Housing for a frame feeler under a window robot. x points outward from the line of the two fixings, y runs along the robot, depth is below the base. In mm.

- Base: holes for 2.2 screws at y ±11.8, in recesses 4.75 across and 0.9 deep. Wires go up at x -6.2.
- Feeler: a tongue 18.6 wide slides at depth 0.2 to 2.2. From x 9.5 outward it widens to a plate 47 wide. A cross wall, 26 wide, rests at x 15.9 to 17.85, down to depth 4.6. From it two cheeks run inward beside the spring to x 8.5, at y ±2.3 to ±3.5, down to depth 7.9. A finger 7 wide reaches depth 12. It moves 3 inward, takes 40 N there, and must not come out.
- Spring: 4.2 across, axis at depth 6.4, from x 1.5 outward.
- Switch: 6.5 x 12.8 x 5.8, from x 6.2, top at depth 8.6, two 2 mm holes at x 7.9, y ±3.25.
- Room: glass at depth 22. Wet pads of radius 73 turn about x -44.5, y ±73, below depth 8.4.
- 200,000 a year.

The turning pads shape this ABS moulding. Between them only a nose 15 mm wide fits; farther out the pod widens to 34 mm and keeps about 1.3 mm from the pads. It is 16 mm deep, with 1.6 mm walls. Beside the nose, a raised shelf carries the screws above the pads.

Two tubes, 4.6 mm across, surround the screws. They enter the base's recesses, which take the side load, and guide the tongue with 0.2 mm of play a side.

The outer wall stops the cross wall on its way out. A notch in it lets the finger pass while the feeler is slid in and dropped behind the wall.

Two ribs, 7.75 mm long and 1.5 mm thick, stop it after 3 mm. Each takes 20 N about 11 mm above its root, or 15 MPa.

Two pegs place the switch. A trough holds the spring while the feeler goes in.

CAD program (build123d, mm):

```python
"""Pod, placed as in the robot: x counts from the robot's middle, with the fixings at x = 44.5, and z from the glass up to the base at z = 22, so depth is 22 - z. The paddle is the feeler."""

import math
from build123d import *

THIN = 1.6  # ribs and the walls of small mouldings
DRAFT = 1.0
DEEP_DRAFT = 0.6  # tall ribs, bosses and bores
BASE_Z = 22
SMALL_CLEAR = 2.4
POD_X0, POD_X1, POD_W, POD_Z, POD_NOSE_W, POD_NOSE_Z, POD_KNEE_X = 34, 64, 34, 6, 15, 13.5, 46
POD_SCREWS, POD_SHELF_Z, POD_SCALLOP_R = [(44.5, 11.8), (44.5, -11.8)], 18, 4.3
POD_FLOOR, POD_TOP = POD_Z + THIN, POD_SHELF_Z + THIN
PADDLE_X0 = 54
PADDLE_TRAVEL = 3
STOP_X0 = 60.4
SPRING_X = 46
SPRING_D = 4.2
SWITCH_X, SWITCH, SWITCH_PEGS = 50.7, (6.5, 12.8, 5.8), [(52.4, 3.25), (52.4, -3.25)]
STOP_H = 2.4
FINGER_W = 7
FINGER_Z = 10
CHEEK_Y = SPRING_D / 2 + 0.2
CHEEK_L = 7.4
FINGER_NOTCH = (STOP_X0, POD_X1 + 1, -FINGER_W / 2 - 0.4, FINGER_W / 2 + 0.4, POD_TOP, FINGER_Z + STOP_H - 0.2)  # in the outer wall, for the feeler's finger
POD_TUBE_D, POD_PILOT_H = 4.6, 0.8
CUT = Mode.SUBTRACT


def tan(degrees):
    return math.tan(math.radians(degrees))


def drafted(face, z0, z1, draft=DRAFT):
    """A flat outline raised or sunk from z0 to z1, narrowing as it goes."""
    face = face.moved(Pos(0, 0, z0 - face.center().Z))
    face = face if face.normal_at().Z * (z1 - z0) > 0 else -face
    way = Vector(0, 0, z1 - z0)
    return Solid.extrude_taper(face, way, draft) if draft else Solid.extrude(face, way)


def oblong(x0, x1, y0, y1, corner=0):
    face = Face.make_rect(abs(x1 - x0), abs(y1 - y0)).moved(Pos((x0 + x1) / 2, (y0 + y1) / 2))
    return face.fillet_2d(corner, face.vertices()) if corner else face


def block(x0, x1, y0, y1, z0, z1, draft=DRAFT, corner=0):
    """A rib, pad or pocket with its root at z0."""
    return drafted(oblong(x0, x1, y0, y1, corner), z0, z1, draft)


def pegs(points, d, z0, z1, draft=DEEP_DRAFT):
    """Round bosses or holes, d across at z0 and narrowing toward z1."""
    h, planes = abs(z1 - z0), [Plane((x, y, z0), z_dir=(0, 0, z1 - z0)) for x, y in points]
    return [Solid.make_cone(d / 2, d / 2 - h * tan(draft), h, p) if draft else Solid.make_cylinder(d / 2, h, p) for p in planes]


def eased(solid, radius, end):
    """The solid with the edges of its lowest (0) or highest (-1) face rounded."""
    return solid.fillet(radius, solid.faces().sort_by(Axis.Z)[end].outer_wire().edges())


def pod_body(wall=0):
    """The pod's outer body, or with a wall the room inside it."""
    half, low = POD_W / 2 - wall, POD_Z + wall
    body = block(POD_X0 + wall, POD_X1 - wall, -half, half, BASE_Z, low)
    body = body.fillet(4 - wall, body.edges().filter_by(Axis.X).group_by(Axis.Z)[0])
    slope = (POD_NOSE_Z - POD_Z) / (POD_KNEE_X - POD_X0)
    knee = POD_KNEE_X + wall * 0.25
    ramp = Face(Wire.make_polygon([(knee + 4, -20, low - 4 * slope), (knee - 16, -20, low + 16 * slope), (knee - 16, -20, low - 4 * slope)]))
    x1, y0 = POD_SCREWS[0][0] + POD_SCALLOP_R + wall, POD_NOSE_W / 2 - wall
    scallops = [block(20, x1, side * y0, side * 30, low - 1, POD_SHELF_Z + wall, DRAFT, POD_SCALLOP_R + wall) for side in (-1, 1)]
    return body.cut(Solid.extrude(ramp, (0, 40, 0)), *scallops)


with BuildPart() as pod:
    add(pod_body())
    # The raised bead on its underside
    add(block(50.5, 62, -7.2, 7.2, POD_Z, POD_Z - 0.6, 10, 1.5) - block(48, 60.8, -6, 6, POD_Z - 0.6, POD_Z, 10, 0.6))
    add(pod_body(THIN), mode=CUT)
    add(block(PADDLE_X0 - PADDLE_TRAVEL - 0.3, POD_X1 + 1, -POD_W, POD_W, BASE_Z + 1, POD_TOP), mode=CUT)
    # Screw tubes that guide the paddle's tongue, stops, the spring's trough and the switch's pegs
    add([eased(tube, 0.3, -1) for tube in pegs(POD_SCREWS, POD_TUBE_D, POD_TOP, BASE_Z + POD_PILOT_H)])
    add([block(POD_SCREWS[0][0] + POD_SCALLOP_R + 1, STOP_X0 - PADDLE_TRAVEL + 0.15, side * 9, side * 10.5, POD_FLOOR, POD_TOP) for side in (-1, 1)])
    seat = block(SPRING_X - 1.7, STOP_X0 - CHEEK_L - PADDLE_TRAVEL - 0.4, -CHEEK_Y - 1.3, CHEEK_Y + 1.3, POD_FLOOR - 0.5, POD_TOP, DEEP_DRAFT)
    add(seat - block(SPRING_X - 0.05, SPRING_X + 5, -CHEEK_Y, CHEEK_Y, POD_TOP, POD_FLOOR - 0.5, DEEP_DRAFT))
    add(block(SPRING_X - 0.5, SWITCH_X - 0.2, -0.65, 0.65, POD_FLOOR - 0.5, POD_FLOOR + SWITCH[2], DEEP_DRAFT))  # the switch's top carries this floor on
    add(block(*FINGER_NOTCH), mode=CUT)
    add(pegs(SWITCH_PEGS, 1.9, POD_FLOOR, POD_FLOOR + 4.5, 0))
    add(pegs(POD_SCREWS, SMALL_CLEAR + 0.1, BASE_Z + POD_PILOT_H, POD_SHELF_Z), mode=CUT)

result = pod.part
```
